Please close the top of a small air cylinder round its piston rod. Heights are from a shoulder in the cylinder body: below it the bore is 10 mm, with a lead-in that ends 0.54 down; above it the bore is 11. A circlip's lower face is 2.0 above the shoulder. The steel rod is 4.46 across, rises and falls 2.1 at up to 180 strokes a minute, and also drives two levers, so it needs guiding. The piston's rubber bumper must meet your part 3.8 below the shoulder, with up to 55 N. Air below reaches 0.7 MPa. Use two O-rings of 1 mm cord that we already stock, 8 and 4.5 inside. Fitters will change these seals. 1,000 a year.

The cover is also the rod's bearing, so it is brass, which runs well on steel and turns quickly from bar.

A spigot of 9.96 mm enters the 10 mm bore. A flange of 10.9 mm, 1.8 mm thick, lies between shoulder and circlip with 0.2 mm of float. Air at 0.7 MPa lifts it against the circlip with 0.7 × 63 = 44 N. In that position its lower face is 3.8 mm below the shoulder, where the bumper must land. The whole cover is 5.8 mm high.

The rod runs in a 4.5 mm bore, with 0.04 mm of clearance. The two seals are at different heights, the outer at 1.7 mm and the inner at 4.1 mm from the lower face, so neither groove thins the wall behind the other. The outer one is at rest and squeezed 20%. The inner one runs and is squeezed about 11%, to save friction.

The model, in OpenSCAD:

```openscad
// Rod cover; z from its lower face, which lies 3.8 below the shoulder.
//
// BORE_FLOOR, COVER_SEAT (the shoulder), COVER_Z and CLIP_Z are heights above the lower end of the cylinder body.

$fn = 96;

EDGE = 0.3;
SLIP = 0.02;
PLAY = 0.04;
GLAND_W = 1.3;
GLAND_DEEP = 0.9;
STATIC_DEEP = 0.8;
BORE_D = 10;
BORE_FLOOR = 7.6;
COVER_SEAT = 25;
STROKE = 2.1;
ROD_D = 4.5;
ROD_GLAND = ROD_D - PLAY + 2 * GLAND_DEEP - SLIP;  // the groove of the rod seal, which it squeezes 11%
BUMPER_SEAT = 10.5;
BUMPER_T = 1;
COVER_Z = BORE_FLOOR + BUMPER_SEAT + BUMPER_T + STROKE;
FLANGE_D = 10.9;
FLANGE_T = 1.8;
COVER_FLOAT = 0.2;  // the air holds the cover up against its circlip
CLIP_Z = COVER_SEAT + FLANGE_T + COVER_FLOAT;
COVER_H = CLIP_Z - COVER_Z;
COVER_SEAL_Z = 1.7;
ROD_SEAL_Z = 4.1;
EPS = 0.01;

// Half section of a ring groove, with its middle at z.
module groove(inner, outer, z, width) {
    translate([inner / 2, z - width / 2])
        square([(outer - inner) / 2, width]);
}

// Half section of a through bore from z = 0 up to h, with its lead-in at the lower end.
module bore(d, h, lead = EDGE) {
    polygon([
        [0, -EPS],
        [d / 2 + lead + EPS, -EPS],
        [d / 2, lead],
        [d / 2, h + EPS],
        [0, h + EPS]
    ]);
}

// Half section of a round boss from z = 0 up to h, with a chamfered lower end.
module spigot(d, h, lead = EDGE) {
    polygon([
        [0, 0],
        [d / 2 - lead, 0],
        [d / 2, lead],
        [d / 2, h],
        [0, h]
    ]);
}

module cover() {
    rotate_extrude()
        difference() {
            union() {
                spigot(BORE_D - PLAY, COVER_H - FLANGE_T + EPS);
                translate([0, COVER_H - FLANGE_T])
                    square([FLANGE_D / 2, FLANGE_T]);
            }
            bore(ROD_D, COVER_H);
            groove(BORE_D - 2 * STATIC_DEEP, BORE_D, COVER_SEAL_Z, GLAND_W);
            groove(ROD_D - 1, ROD_GLAND, ROD_SEAL_Z, GLAND_W);
        }
}

cover();
```
